- Carries the rear-looking 2D lidar of an autonomous floor scrubber, level, behind an upright steel wall. The wall's rear face is the datum.
- The lidar weighs 110 g. Its foot is 74 mm wide and 44 mm deep, with two M4 screws 62 mm apart, 58 mm behind the wall and centred.
- The screws go in from above, and no hand reaches underneath.
- A plastic cover stands 90 mm behind the wall at this level and must not be touched.
- Allow for shocks of 10 g when the machine crosses a sill. The scan must stay level.
- Dry side of the machine, some damp.
- 1,500 a year.

A flat plate welded to the wall by its front edge is enough, so there is nothing to bend. It is 4 mm S235, laser cut and powder coated together with the wall.

The plate is 84 mm wide and reaches 86 mm back. That supports the whole foot with 5 to 6 mm to spare and stays 4 mm off the cover. The two rear corners are rounded to 10 mm.

Since nobody can hold a nut underneath, the two holes are tapped M4, and 4 mm gives almost six turns.

A 10 g shock on 110 g is 11 N at 58 mm, or 0.64 N m. The plate's own 225 g adds 22 N at 43 mm, or 0.95 N m. Over 84 × 4² / 6 = 224 mm³ the sum of 1.6 N m is 7 MPa, and the tip moves about 0.03 mm. Thread length sets the thickness, not strength.

The part in FreeCAD (millimetres):

```python
"""Sensor shelf. The wall's rear face lies at y = 560, and y points to the rear."""

import FreeCAD as App
import Part
from FreeCAD import Vector

SIDES = (1, -1)  # left, right
BULKHEAD = 4
REAR_WALL_Y = 556

y = REAR_WALL_Y + BULKHEAD

shelf = Part.makeBox(84, 646 - y, BULKHEAD, Vector(-42, y, 0))
rear_corners = [e for e in shelf.Edges if abs(e.CenterOfMass.x) > 41 and e.CenterOfMass.y > 645]
shelf = shelf.makeFillet(10, rear_corners)

holes = [Part.makeCylinder(4 / 2, BULKHEAD + 2, Vector(s * 31, 618, -1)) for s in SIDES]

result = shelf.cut(holes)
Part.show(result)
```
